- Separates mains wiring from low-voltage leads inside an instrument. A live wire that works loose must meet earthed metal first.
- Datum: x from the instrument's middle, y from its front, z from the bench (mm).
- Floor: an earthed deck, top at z 102, with M4 threads at x -140 and -90, y 338.
- Mains side, behind: an inlet whose body ends at y 348, between z 132 and 180; a power supply with its front at y 358 and terminals at z 121.5, in a step 14 mm deep that puts their screws at y 369. Its live, neutral and earth terminals are at x -91, -81.5 and -72, and its low-voltage minus at x -62.5.
- Left: a chassis panel with its inner face at x -181.5.
- Low-voltage leads run along the front in stick-on clips, 12 mm square, at x -80 and z 146, 162 and 178. One mains clip sits behind, at x -116, z 136.
- 200 a year.

A plastic screen would insulate, but here a stray live wire should blow the fuse, so the guard is bare aluminium sheet, 2 mm, earthed through its two foot screws. Laser cutting and two folds make it.

The main wall stands at y 326 to 328. That leaves 20 mm to the inlet's body for the mains wires. It runs from x -179, 2.5 mm short of the side panel, to x -66. There it turns back as a wing to y 356, 2 mm short of the supply's front. The wing's plane falls between the supply's earth and minus terminals, which is just where mains ends and low voltage begins. But the wing doesn't close that border at the terminals themselves: it ends 13 mm short of their screws, and a live wire that slips off can pass behind its edge and touch low voltage first. So the wiring's designer is asked for a cable tie that holds the live, neutral and earth wires together in front of the live terminal, at most 15 mm from its screw. It must be on before the instrument is switched on. A loose live or neutral end is then under 22 mm long, with the 3.5 mm or so that its tip reaches past the screw, and the 7 mm head of the minus screw lies at least 25 mm from the tie, out of its reach. The model still lacks this tie. A longer wing wouldn't do instead: between the terminals it would meet that head, and the link that earths the minus.

The top is at z 186: the highest clip reaches 184, and the inlet 180. The foot is 70 mm wide and folds towards the back, under the mains side. The wall is notched 2 mm past each end of the foot so that this second bend can form. The rest of the lower edge clears the deck by 0.4 mm, so only the foot bears.

CAD program (FreeCAD, mm):

```python
"""Mains guard."""

import FreeCAD as App
import Part
from FreeCAD import Vector

UP = Vector(0, 0, 1)
RIGHT = Vector(1, 0, 0)
CLEARANCE = {3: 3.4, 4: 4.5}

DECK_Z = 102
SHEET, BEND_R, PLAY = 2, 2, 0.2
GUARD_X, GUARD_Y, GUARD_END, GUARD_TOP, GUARD_FOOT = (-179, -66), 326, 356, 186, (-150, -80, 345)
GUARD_SEATS = [Vector(x, GUARD_FOOT[2] - 7, DECK_Z + SHEET) for x in (GUARD_FOOT[0] + 10, GUARD_FOOT[1] - 10)]


def bent(start, corner, end, t=SHEET, r=BEND_R):
    """The section of a bent sheet, by its middle line."""
    # one square bend; u and v point from the corner along the two legs
    u = (start - corner).normalize()
    v = (end - corner).normalize()
    h = t / 2
    bend = r + h
    centre = corner + (u + v) * bend
    outward = (u + v).normalize() * -1

    outer = [start - v * h, corner + u * bend - v * h, corner + v * bend - u * h, end - u * h]
    inner = [end + u * h, corner + v * bend + u * h, corner + u * bend + v * h, start + v * h]
    edges = [
        Part.LineSegment(outer[0], outer[1]).toShape(),
        Part.Arc(outer[1], centre + outward * (r + t), outer[2]).toShape(),
        Part.LineSegment(outer[2], outer[3]).toShape(),
        Part.LineSegment(outer[3], inner[0]).toShape(),
        Part.LineSegment(inner[0], inner[1]).toShape(),
        Part.Arc(inner[1], centre + outward * r, inner[2]).toShape(),
        Part.LineSegment(inner[2], inner[3]).toShape(),
        Part.LineSegment(inner[3], outer[0]).toShape(),
    ]
    return Part.Face(Part.Wire(edges))


def drill(shape, at, d, depth):
    for p in at:
        shape = shape.cut(Part.makeCylinder(d / 2, depth, p - UP * depth))
    return shape


x, y, low = GUARD_X[1] - SHEET / 2, GUARD_Y + SHEET / 2, DECK_Z + 2 * PLAY
(left, right, toe), root = GUARD_FOOT, DECK_Z + SHEET + BEND_R + 2

guard = bent(Vector(GUARD_X[0], y, low), Vector(x, y, low), Vector(x, GUARD_END, low)).extrude(UP * (GUARD_TOP - low))
guard = guard.cut(Part.makeBox(right - left + 2 * SHEET, SHEET, root - DECK_Z, Vector(left - SHEET, GUARD_Y, DECK_Z)))

foot = bent(
    Vector(left, y, root),
    Vector(left, y, DECK_Z + SHEET / 2),
    Vector(left, toe, DECK_Z + SHEET / 2),
).extrude(RIGHT * (right - left))
guard = guard.fuse(foot).removeSplitter()
guard = drill(guard, GUARD_SEATS, CLEARANCE[4], SHEET)

result = guard
Part.show(result)
```
